- Seals the air chamber of a paint regulator at its rim, between an aluminium housing below and a rubber diaphragm above.
- Housing rim face (datum): flat, from 67 to 93.7 mm diameter. The chamber floor lies 2 mm below it.
- The diaphragm moves 1.5 mm down and bulges. Its rim must stay at least 4 mm above the chamber floor after the joint has settled.
- Six 6.35 mm screws pass through on an 81 mm circle, evenly spaced, pulling 11 kN each.
- 7 bar of air inside, workshop air outside.
- Needed: 2,000 a year, plus spares.

The joint needs a sheet that seals against a turned face and also works as a spacer. Cellulose fibre jointing does both, and a steel-rule die cuts it in one stroke.

Thickness comes from the 4 mm. The rim face gives 2 mm, so the gasket must keep at least 2 mm. Fibre can settle by a quarter when clamped, so 3 mm ends at 2.25 mm and leaves 4.25 mm.

The outline follows the housing's face, 93.7 mm outside and 67 mm inside, so nothing hangs into the chamber. The screw holes are 6.8 mm, which lets the screws pass freely and leaves a web of about 3 mm to the outer edge.

The part in FreeCAD (millimetres):

```python
"""Rim gasket."""

import math

import FreeCAD as App
import Part
from FreeCAD import Vector

BODY_D = 93.7
SCREW_CIRCLE, SCREW_COUNT, SCREW_START, SCREW_HOLE = 81, 6, 30, 6.8
SCREW_R = SCREW_CIRCLE / 2
CHAMBER_D = 67
RIM_GASKET_T = 3  # fibre sets by up to a quarter when clamped; drawn as cut


def ring(d, bore, t):
    return Part.makeCylinder(d / 2, t).cut(Part.makeCylinder(bore / 2, t))


d = BODY_D
bore = CHAMBER_D
t = RIM_GASKET_T

screw_holes = []
for i in range(SCREW_COUNT):
    a = math.radians(SCREW_START + i * 360 / SCREW_COUNT)
    pos = Vector(SCREW_R * math.cos(a), SCREW_R * math.sin(a), 0)
    screw_holes.append(Part.makeCylinder(SCREW_HOLE / 2, t, pos))

result = ring(d, bore, t).cut(Part.makeCompound(screw_holes))
Part.show(result)
```
